This part carries the live points of an ion-wind thruster on a tiny flying robot, at up to 2,150 V.

Datum: midway between two upright glass posts, level with their rims.
- The posts stand 7.0 mm apart, 0.36 mm outside with a 0.25 mm bore. The part locates in them and is glued.
- An earthed mesh lies 2.6 mm below the rims, 6 mm wide, with a crossing every 0.5 mm from the centre. The air gap to it is 0.5 mm, held within 0.025.
- The way down the outside of a post from live metal to the mesh's level must be at least four times the air gap.
- A connecting strip 0.025 mm thick rests on the part 0.25 mm above the rims, at either post. Its slot, centred on the post, is 0.44 mm along the part and 0.22 across.
- A vacuum wand must be able to hold it.
- Ozone and traces of nitric acid surround it, and a compass sits nearby.
- At most 0.6 mg each; 240 a year.

The points must come close to the mesh, while live metal may touch the outside of the posts only near their rims. So the blade is a U: its arms rest on the rims and its bar hangs between the posts, down to 1.6 mm below the rims. Tips 0.5 mm long then leave the 0.5 mm gap, while the way along the post stays 2.6 mm.

I cut it by micro-laser from 0.025 mm titanium foil, which bears the acid uncoated and is not magnetic. On edge, such thin foil is still stiff toward the mesh. It weighs 4.8 mm² x 0.025 x 4.5 = 0.54 mg.

Eleven tips stand at 0.5 mm, one over each crossing. They taper at 5 degrees to a square end 0.01 mm wide, because a cut across the end sets the length far better than the slender flanks would.

The lower pins taper from 0.23 to 0.18 mm to lead into the bores, and are relieved at the root so that the arms sit flat. Upper pins at both ends take the strip. A tab on the bar is for the wand.

The part in FreeCAD (millimetres):

```python
"""Emitter. A blade, lying flat, with y = 0 where its arms rest on the posts. The U keeps the air gap short and the path along the posts long."""

import FreeCAD as App
import Part
from FreeCAD import Vector
from math import atan, cos, radians, sin, tan

FOIL = 0.025
BEAM_R = 0.045  # inside corners take the radius of the laser's beam
GRID = 6.0
CELLS = 12
MESH_PITCH = GRID / CELLS
PIN_SPAN = 7.0  # between the two pins of a blade
POST_BORE = 0.25
EMITTER_W = 7.8
YOKE_W, YOKE_R = 6.3, 0.3
UPRIGHT, SPINE, ARM = 0.45, 0.25, 0.25
DROP = 1.6  # from the rims of the posts to the roots of the tips
TAB_W, TAB_H = 1.45, 0.45  # for the vacuum wand
STUB_W, STUB_H, STUB_PITCH = 0.2, 0.07, 0.6  # on top of the tab
LOWER_PIN_L, LOWER_PIN_ROOT, LOWER_PIN_END = 1.0, POST_BORE - 0.02, 0.18  # the taper leads it in, and the root centres the blade within 0.04
UPPER_PIN_L, UPPER_PIN_ROOT, UPPER_PIN_END = 0.4, 0.25, 0.2
TIPS = CELLS - 1  # one over each crossing of the mesh
TIP_L, TIP_APEX = 0.5, 5
TIP_END = 0.01  # a cut across the end sets the length, which an error on the slender flanks would change 23 times over


def tapered(x, y, root, end, length):
    """The corners of a pin that stands on its root; with a negative length it hangs."""
    corners = [
        (x - root / 2, y, BEAM_R),
        (x - end / 2, y + length, 0),
        (x + end / 2, y + length, 0),
        (x + root / 2, y, BEAM_R),
    ]
    return corners if length < 0 else corners[::-1]


def path(corners):
    """The edges along corners given as x, y and radius."""
    points = [Vector(x, y, 0) for x, y, radius in corners]
    edges = []
    start = points[0]
    for i in range(1, len(points) - 1):
        corner, radius = points[i], corners[i][2]
        if radius == 0:
            edges.append(Part.LineSegment(start, corner).toShape())
            start = corner
            continue
        back = (points[i - 1] - corner).normalize()
        ahead = (points[i + 1] - corner).normalize()
        half = back.getAngle(ahead) / 2
        setback = radius / tan(half)
        middle = corner + (back + ahead).normalize() * (radius / sin(half) - radius)
        arc_start, arc_end = corner + back * setback, corner + ahead * setback
        edges.append(Part.LineSegment(start, arc_start).toShape())
        edges.append(Part.Arc(arc_start, middle, arc_end).toShape())
        start = arc_end
    edges.append(Part.LineSegment(start, points[-1]).toShape())
    return edges


def lower_pin(x):
    """The edges of a lower pin, from left to right."""
    lean = atan((LOWER_PIN_ROOT - LOWER_PIN_END) / 2 / LOWER_PIN_L)
    depth = 2 * BEAM_R * cos(lean)  # of the relief, along the flank
    reliefs = []
    for side in (-1, 1):
        root = Vector(x + side * LOWER_PIN_ROOT / 2, 0, 0)
        middle = root + Vector(-side * BEAM_R * cos(lean), BEAM_R * sin(lean) - BEAM_R, 0)
        flank = root + Vector(-side * depth * sin(lean), -depth * cos(lean), 0)
        reliefs.append((root, middle, flank))
    (root_1, middle_1, flank_1), (root_2, middle_2, flank_2) = reliefs
    end_1 = Vector(x - LOWER_PIN_END / 2, -LOWER_PIN_L, 0)
    end_2 = Vector(x + LOWER_PIN_END / 2, -LOWER_PIN_L, 0)
    return [
        Part.Arc(root_1, middle_1, flank_1).toShape(),
        Part.LineSegment(flank_1, end_1).toShape(),
        Part.LineSegment(end_1, end_2).toShape(),
        Part.LineSegment(end_2, flank_2).toShape(),
        Part.Arc(flank_2, middle_2, root_2).toShape(),
    ]


tip_root = TIP_END + 2 * TIP_L * tan(radians(TIP_APEX / 2))

# Arms, inside of the U and tab, from the right lower pin to the left one
right = [
    (PIN_SPAN / 2 + LOWER_PIN_ROOT / 2, 0, 0),
    (EMITTER_W / 2, 0, 0),
    (EMITTER_W / 2, ARM, 0),
    *tapered(PIN_SPAN / 2, ARM, UPPER_PIN_ROOT, UPPER_PIN_END, UPPER_PIN_L),
    (YOKE_W / 2 - UPRIGHT, ARM, 0),
    (YOKE_W / 2 - UPRIGHT, SPINE - DROP, BEAM_R),
    (TAB_W / 2, SPINE - DROP, BEAM_R),
    (TAB_W / 2, SPINE - DROP + TAB_H, 0),
    *tapered(STUB_PITCH / 2, SPINE - DROP + TAB_H, STUB_W, STUB_W, STUB_H),
]
upper = right + [(-x, y, radius) for x, y, radius in reversed(right)]

# Outside of the yoke and tips, from the left lower pin to the right one
lower = [
    (-PIN_SPAN / 2 + LOWER_PIN_ROOT / 2, 0, 0),
    (-YOKE_W / 2, 0, BEAM_R),
    (-YOKE_W / 2, -DROP, YOKE_R),
]
for i in range(TIPS):
    lower += tapered((i - (TIPS - 1) / 2) * MESH_PITCH, -DROP, tip_root, TIP_END, -TIP_L)
lower += [
    (YOKE_W / 2, -DROP, YOKE_R),
    (YOKE_W / 2, 0, BEAM_R),
    (PIN_SPAN / 2 - LOWER_PIN_ROOT / 2, 0, 0),
]

# Lower pins, relieved at the root so that the arm lies flat on the post's rim
blade = Part.Wire(path(upper) + lower_pin(-PIN_SPAN / 2) + path(lower) + lower_pin(PIN_SPAN / 2))
emitter = Part.Face(blade).extrude(Vector(0, 0, FOIL))

result = emitter
Part.show(result)
```
